A pack of cooling fins on a heat-pipe column needs a closing sheet at its upper end. Take the pack's top as zero height and the column's axis as centre: the column is 25 mm across and rises to 4 mm, and beside it a channel full of solder opens upward, reaching 15.5 mm from the axis. The pack is 71 mm square with corners clipped by 8 mm, and guide bars just under 4 mm thick stand in slots that run 10 mm inwards along its diagonals. Soldering is done with the column lying down, so molten solder must not run out at this end; air passes below, nothing mates above, and 50,000 are needed a year.

Covering the channel is the main task, so the hole follows the column closely all round: 25.1 mm, which leaves 0.05 mm a side for solder. The flat sheet then lies across the open end of the channel.

Half a millimetre of sheet alone would make a short joint, so a round collar rises 1.2 mm above it. The joint becomes 1.7 mm long and ends well below the column's top. The strip is 0.5 mm thick to give the die metal for this collar, whose wall thins to 0.25 mm.

The outline repeats the pack's 71 mm square, clipped corners and slots, so the guide bars pass through. With nothing above to space off, it has no tabs. A small key slot lies near one edge.

Copper strip takes the solder and adds one more cooling surface. A progressive die pierces it, extrudes the collar and blanks the outline.

The part in build123d (millimetres):

```python
"""Top fin. Closes the stack and covers its solder channel: it has a round collar, and no tabs."""

from math import cos, radians, sin, sqrt
from build123d import *

FIN_SIDE = 71
FIN_CLIP = 8
TOP_COLLAR_H = 1.2  # as high as the die extrudes it
TOP_FIN_T = 0.5  # heavier strip, which gives the metal for its collar
COLLAR_GAP = 0.05  # a side, for solder
SLOT_W, SLOT_DEPTH = 4, 10
RELIEF_W, RELIEF_L = 6.2, 1.7  # the head of the T, repeated from the pack's fins, where it frees spacer tabs for folding; this fin has none
KEY_L, KEY_W, KEY_AT = 5.5, 1.2, (-4, 28.5)
COLUMN_D = 25
COLLAR_D = COLUMN_D + 2 * COLLAR_GAP
CORNERS = (45, 135, 225, 315)
CLIP_X = (FIN_SIDE - FIN_CLIP) / sqrt(2)  # these three lie along a diagonal, from the column's axis
SLOT_X = CLIP_X - SLOT_DEPTH
TAB_X = SLOT_X + RELIEF_L
UPRIGHT = (Align.CENTER, Align.CENTER, Align.MIN)


def at_corners(points):
    """Points given along and across a diagonal, repeated at the fin's four corners."""
    return [(x * cos(a) - y * sin(a), x * sin(a) + y * cos(a)) for a in map(radians, CORNERS) for x, y in points]


def fin_outline():
    """A square with a T-slot in each clipped corner."""
    half = [(SLOT_X, RELIEF_W / 2), (TAB_X, RELIEF_W / 2), (TAB_X, SLOT_W / 2), (CLIP_X, SLOT_W / 2), (CLIP_X, FIN_CLIP / sqrt(2))]
    return at_corners([(x, -y) for x, y in reversed(half)] + half)


def fin_face():
    with BuildSketch() as face:
        Polygon(*fin_outline(), align=None)
        with Locations(KEY_AT):
            SlotOverall(KEY_L, KEY_W, rotation=90, mode=Mode.SUBTRACT)
    return face.sketch


with BuildPart() as fin:
    extrude(fin_face(), TOP_FIN_T)
    Cylinder((COLLAR_D + TOP_FIN_T) / 2, TOP_FIN_T + TOP_COLLAR_H, align=UPRIGHT)
    Hole(COLLAR_D / 2)

result = fin.part
```
